We need the member that closes each end of a spray drone's frame and ties its two side rails together. Measure u along the rails from the frame's middle, y from the centre line and w from the rails' mid-height.

The rails' inner walls are at y = ±180 and their ends at u = 328. A bracket in each corner offers a flat face at u = 325, from y = 60 to the rail. In that face, at y = 68 and 149, are an 8 mm dowel at w = 0 and M6 threads at w = ±19.5. Each bracket brings in 265 N m of bending about the u axis at full thrust.

An equipment tray lies on top at w = 35 and a cover hangs below at w = -35. Both are held by M4 screws at u = 342, y = ±100. It gets wet with pesticide. 400 a year.

The moment bends the member in its upright plane, so I want metal at the top and bottom. A channel folded from 3 mm 5052-H32 does that, and its two lips, at w = ±35, also carry the M4 clinch nuts for tray and cover. At 400 a year, laser and brake need no special tool.

With 20 mm of flat lip, the section is about 6,000 mm³ at the web holes, so 265 N m gives roughly 45 MPa. The three 32 mm holes sit on the neutral axis, where they cost little strength.

The moment enters through dowels 81 mm apart: 265 / 0.081 = 3.3 kN each, or 136 MPa of bearing in 3 mm sheet. The dowel holes are reamed together with the brackets, since both dowels must share the load without play. The web stops at y = ±157, short of the rails, and the lips at ±134. Powder coat keeps the spray off.

The part in build123d (millimetres):

```python
"""Cross member."""

import math
from collections import namedtuple
from functools import cache
from build123d import *

rail_l = 656
rail_h = 70
rail_end = rail_l / 2
rail_top = rail_h / 2
ADD, CUT = Mode.ADD, Mode.SUBTRACT
DOWN = (0, 0, -1)
BOTH = (-1, 1)


def tan(angle):
    return math.tan(math.radians(angle))


def outline(corners, plane=Plane.XY):
    """A sketch through corners (x, y) or (x, y, radius)."""
    with BuildSketch(plane) as sketch:
        Polygon(*[c[:2] for c in corners], align=None)
        for c in corners:
            if len(c) > 2:
                fillet(sketch.vertices().sort_by_distance((c[0], c[1], 0))[0], c[2])
    return sketch.sketch


def oblong(x0, x1, y0, y1, radius=0):
    return [(x, y, radius) if radius else (x, y) for x, y in ((x0, y0), (x1, y0), (x1, y1), (x0, y1))]


def grown(corners, by):
    """An outline with every side moved outward."""
    turn = math.copysign(1, sum(a[0] * b[1] - b[0] * a[1] for a, b in zip(corners, corners[1:] + corners[:1])))
    out = []
    for a, b, c in zip(corners[-1:] + corners, corners, corners[1:] + corners[:1]):
        n, m = (Vector(q[1] - p[1], p[0] - q[0]).normalized() * turn for p, q in ((a, b), (b, c)))
        p, outer = Vector(b[0], b[1]) + (n + m) * (by / (1 + n.dot(m))), math.copysign(1, n.cross(m).Z * turn)
        out.append((p.X, p.Y, *[r + outer * by for r in b[2:] if r + outer * by > 0]))
    return out


def slab(corners, start, end, along="Z", mode=ADD, taper=0):
    """Extrudes an outline from start to end, narrowing by taper degrees. Its corners are (x, y) along Z, (x, z) along Y, (y, z) along X."""
    plane = lambda at: {"X": Plane.YZ.offset(at), "Y": Plane.XZ.offset(-at), "Z": Plane.XY.offset(at)}[along]
    if taper:
        loft([outline(corners, plane(start)), outline(grown(corners, -abs(end - start) * tan(taper)), plane(end))], ruled=True, mode=mode)
    else:
        extrude(outline(corners, plane(start)), abs(end - start), dir=(plane(end).origin - plane(start).origin).normalized(), mode=mode)


Bore = namedtuple("Bore", "kind at way d depth")  # through, blind, flat, ream, ream blind, tap (blind), tap through, sink
PITCH = {2.5: 0.45, 3: 0.5, 4: 0.7, 5: 0.8, 6: 1, 8: 1.25, 10: 1.5}
CLEAR = {3: 3.4, 4: 4.5, 5: 5.5, 6: 6.6, 8: 9}


def drill(holes):
    cutters = []
    for h in holes:
        plane = Plane(h.at, z_dir=h.way)
        cutters.append(Solid.make_cone(h.d / 2, h.d / 2 - h.depth, h.depth, plane) if h.kind == "sink" else Solid.make_cylinder(h.d / 2, h.depth, plane))
        if h.kind == "tap":
            cutters.append(Solid.make_cylinder((h.d - PITCH[h.d]) / 2, h.depth + 2.5 * PITCH[h.d], plane))
        if h.kind == "ream blind":
            cutters += [Solid.make_cylinder(h.d / 2 - 0.15, h.depth + 1, plane), Solid.make_cone(h.d / 2 - 0.15, 0, (h.d / 2 - 0.15) * tan(20), plane.offset(h.depth + 1))]
    add(cutters, mode=CUT)


def flange(sheet, a, b, angle, t, radius, corners):
    """Bends a flange up from the edge a-b of a sheet that lies to its left. Its outline is (along from the middle, out)."""
    a, b = sheet.from_local_coords(a), sheet.from_local_coords(b)
    along = (b - a).normalized()
    axis = Axis(a + sheet.z_dir * (t + radius if angle > 0 else -radius), along * -math.copysign(1, angle))
    revolve(Face(Wire.make_polygon([a, b, b + sheet.z_dir * t, a + sheet.z_dir * t])), axis, abs(angle))
    start = Plane((a + b) / 2, -along, sheet.z_dir)
    plane = Plane(Face.make_rect(1, 1, start).rotate(axis, abs(angle)).center(), -along, sheet.z_dir.rotate(axis, abs(angle)))
    extrude(outline(corners, plane), t, dir=plane.z_dir)
    return plane


CLINCH = {3: (4.2, 6.3, 1.5), 4: (5.4, 7.9, 2)}  # shank, body, height
cross_t, cross_r, cross_lip, cross_half, cross_lip_y = 3, 3, 20, 157, 134  # end cross members and their corner brackets
cross_bend, web_u = cross_t + cross_r, rail_end - cross_t
lip_u, lip_screws = rail_end + cross_r + 11, (-100, 100)
corner_screws, corner_dowels, corner_dowel_d = [(y, s * 19.5) for y in (68, 149) for s in BOTH], (68, 149), 8  # (y, w)
cross_dowel_holes = [Bore("ream", (rail_end, s * y, 0), (-1, 0, 0), corner_dowel_d, cross_t) for y in corner_dowels for s in BOTH]


@cache
def make_cross_member(reamed=True):
    w, web = rail_top - cross_bend, Plane((web_u, 0, 0), (0, 1, 0), (1, 0, 0))
    lip = [(-cross_lip_y, 0), (cross_lip_y, 0), (cross_lip_y, cross_lip - 8), (cross_lip_y - 14, cross_lip), (14 - cross_lip_y, cross_lip), (-cross_lip_y, cross_lip - 8)]
    with BuildPart() as member:
        slab(oblong(-cross_half, cross_half, -w, w, 3), web_u, rail_end, "X")
        for s in BOTH:
            flange(web, (s * cross_lip_y, s * w), (-s * cross_lip_y, s * w), 90, cross_t, cross_r, lip)
        drill([Bore("through", (rail_end, y, 0), (-1, 0, 0), 32, cross_t) for y in (-38, 0, 38)])
        if reamed:
            drill(cross_dowel_holes)
        drill([Bore("through", (rail_end, s * y, z), (-1, 0, 0), CLEAR[6], cross_t) for y, z in corner_screws for s in BOTH])
        drill([Bore("through", (lip_u, y, rail_top), DOWN, CLINCH[4][0], rail_h) for y in lip_screws])
    return member.part


result = make_cross_member()
```
